A conveyor belt, 214 mm wide, slides over this bed and carries cartons under a picking robot. The bed rests on two ledges, each 14 mm wide, along the inner faces of the lane's sides. Those faces are 250 mm apart. The bed's top must lie level with the tops of the end rollers, 3 mm above the ledges.

From the lane's middle, one roller's axis is 1,235 mm to the left. The other is 1,175 mm to the right, but can shift 20 mm either way. Both rollers are 100 mm thick and must not touch the bed.

The ledges have M3 threads at the middle and 1,100 mm to either side, 118 mm from the centre line. Nothing may stand up into the belt, even if it wanders. Goods weigh up to 2 kg. It is dry, with carton dust. We need 200 beds a year.

The level fixes the thickness: 3 mm. What remains is whether such a sheet is stiff enough between ledges 222 mm apart. If 100 mm of its length carries 20 N, it sags by 20 x 222³ / (48 x 70,000 x 225) = 0.3 mm, which a belt does not notice. So 5052-H32 sheet does, without ribs, and needs no coating in a dry room.

It is laser-cut to 2,340 x 249 mm, which leaves 0.5 mm at each side. Each end stops 25 mm from its roller's axis, taken at the nearest setting of the roller that shifts. The lower edge then stays 3 mm from the roller's surface. If the upper edges of both ends were square, the belt would scrape over the one that it runs onto. Both therefore have a 1 mm radius, across the full width and free of burrs. It runs on along the sides, so that one pass of the cutter does the whole outline.

The six holes are 3.8 mm wide for M3, because they lie up to 2.2 m apart and must still meet the threads. They are countersunk to 8 mm, and a head measures 6.72 mm at most, so it lies 0.64 mm below the surface when centred. At 0.4 mm off centre, which is all that the hole allows, it rises by as much and is still 0.24 mm below. Countersinks of 7.6 mm would leave only 0.04 mm. That is too little: in one cut 0.1 mm too narrow, the head would stand 0.01 mm above the surface.

The model, in CadQuery:

```python
"""Belt bed."""

import cadquery as cq

CONVEYOR_W = 310
SIDE_W = 30
TAIL_X = -1235
HEAD_X = 1175
TAKE_UP = 40
BED_T, BED_ENDS, BED_SCREWS = 3, (TAIL_X + 25, HEAD_X - TAKE_UP / 2 - 25), (-1100, 0, 1100)
BED_CLEAR = 3.8
BED_SINK = 8  # a head that sits off centre still lies under the belt
BED_EDGE_R = 1  # the belt runs onto the upper edge
LEDGE_W = 14

BETWEEN_SIDES = CONVEYOR_W - 2 * SIDE_W
BED_HOLES = [(x, s * (BETWEEN_SIDES - LEDGE_W) / 2) for x in BED_SCREWS for s in (-1, 1)]

(x0, x1), y = BED_ENDS, BETWEEN_SIDES / 2 - 0.5
bed = (
    cq.Workplane("XY", origin=(x0, 0, 0))
    .box(x1 - x0, 2 * y, BED_T, centered=(False, True, False))
    .edges("|Z")
    .fillet(3)
    .faces(">Z")
    .edges()
    .fillet(BED_EDGE_R)
    .faces(">Z")
    .workplane(origin=(0, 0, BED_T))
    .pushPoints(BED_HOLES)
    .cskHole(BED_CLEAR, BED_SINK, 90)
)

result = bed
```
